- Moves a saw's guide bar lengthwise to tension its chain.
- Datum: the bar's face, where the peg's hole in the bar opens.
- Bar: 6 thick, with a 10.4 mm hole for the peg. A clamp plate lies against the bar's far side.
- On the near side the peg slides in a slot 16.6 wide and 15 deep, closed above by a steel plate. Travel is 20.
- An M8 adjusting screw runs along the slot, 7.5 from the datum. It turns but does not advance.
- Loaded while the chain is being tensioned; two other bolts clamp the bar afterwards.
- Chain oil and sawdust all round.
- 150 a year.

In effect the peg is a nut that cannot turn or fall out, because bar and plate shut it in. It is turned from C45 bar, cross drilled, tapped and zinc plated.

The body is 16 mm in diameter, with 0.3 mm a side in the slot, and 14.6 mm high in a 15 mm depth, so it slides freely once the bar is in place. The M8 thread crosses it at 7.5 mm, in line with the screw, and has the full 16 mm diameter to hold in, twice the screw's size.

Below the shoulder a 10 mm tip stands in the bar's hole. It is 5 mm long, so it fills most of the 6 mm bar but stops 1 mm short of the clamp plate; a longer tip could hold the clamp off the bar. Small chamfers at both ends help it in.

CAD program (build123d, mm):

```python
"""Tension peg. A nut shut in between the bar and the plate above the slot. Its tip, below z = 0, stands in the bar's adjuster hole."""

from build123d import *

FIT_UP = 0.2  # half the body's play in the slot's depth
LEAD_IN = 1
BAR_T = 6
PAD_T = 15
PEG_D = 16
PEG_TIP = 10


def half_section(*points):
    """Half of a turned piece's section, from (diameter, z)."""
    return Plane.XZ * Face(Wire.make_polygon([(d / 2, z) for d, z in points]))


TENSION_Z = PAD_T / 2

top = PAD_T - 2 * FIT_UP
with BuildPart() as peg:
    revolve(half_section((0, 1 - BAR_T), (PEG_TIP - 1, 1 - BAR_T), (PEG_TIP, 1.5 - BAR_T), (PEG_TIP, 0), (PEG_D, 0), (PEG_D, top - LEAD_IN), (PEG_D - 2 * LEAD_IN, top), (0, top)), Axis.Z)
    with Locations((0, 0, TENSION_Z)):
        Cylinder(4, 2 * PEG_D, rotation=(0, 90, 0), mode=Mode.SUBTRACT)

result = peg.part
```
